Two flat links, one on each face, hold the jaws of a hand-held bolt cutter together against the cutting force. Each jaw has a 7 mm hole, 10.25 mm from the centre line when the edges touch, and turns on a 6.9 mm journal whose 6 mm ends are riveted tightly into the links; the two journals are pulled apart with up to 10.2 kN, shared by both links. Measured forward from the line through the journals, the cutting edges end at 5.5 mm with the jaws shut and at 7.1 mm with them wide open, and the link's front must stop the work before it slips off them; 200,000 are needed a year.

Each link carries 5.1 kN in tension. I blank it from 3 mm C45 and make it 14.5 mm wide, which leaves (14.5 − 6) × 3 = 25.5 mm² beside a hole and 200 MPa. Hardened and tempered, the steel has ample reserve.

The width also sets the front edge 7.25 mm ahead of the journals, just past the end of the cutting edges at full opening, so work can't slip behind them.

The holes are 20.4 mm apart, not 20.5. Under load each jaw moves out by half of its 0.1 mm play, and the edges then meet along their whole length. Both holes are reamed in one jig to hold that distance. The arched ends leave about 4.7 mm beyond each hole, and tumbling rounds the rims by 0.4 mm. Blackening and oil keep off rust.

CAD program (FreeCAD, mm):

```python
"""Strap."""

import FreeCAD as App
import Part
from FreeCAD import Vector

EDGE_BREAK = 0.4  # die roll and tumbling, round the jaws and straps
PIVOT = (23.5, 10.25)
RIVET_PLAY = 0.1
STRAP_T, STRAP_W, STRAP_CORNER, STRAP_PEAK = 3, 14.5, 16, 19.5
STRAP = [(s * x, s * y) for s in (1, -1)
         for x, y in ((STRAP_W / 2, STRAP_CORNER), (0, STRAP_PEAK), (-STRAP_W / 2, STRAP_CORNER))]
STRAP_PITCH = 2 * PIVOT[1] - RIVET_PLAY  # the cut takes up the play, as drawn, and the edges then meet from root to tip
STRAP_TENON = 6


def is_upright(edge):
    return abs(edge.Vertexes[0].Z - edge.Vertexes[-1].Z) > 1e-3


outline = Part.makePolygon([Vector(x, y, -STRAP_T / 2) for x, y in STRAP + STRAP[:1]])
strap = Part.Face(outline).extrude(Vector(0, 0, STRAP_T))

corners = [e for e in strap.Edges if is_upright(e) and abs(e.Vertexes[0].X) > 1]
strap = strap.makeFillet(1.5, corners)
peaks = [e for e in strap.Edges if is_upright(e) and abs(e.Vertexes[0].X) < 1e-3]
strap = strap.makeFillet(14, peaks)
strap = strap.makeFillet(EDGE_BREAK, [e for e in strap.Edges if not is_upright(e)])

holes = [Part.makeCylinder(STRAP_TENON / 2, STRAP_T + 2, Vector(0, y, -STRAP_T / 2 - 1))
         for y in (-STRAP_PITCH / 2, STRAP_PITCH / 2)]
strap = strap.cut(holes)

result = strap
Part.show(result)
```
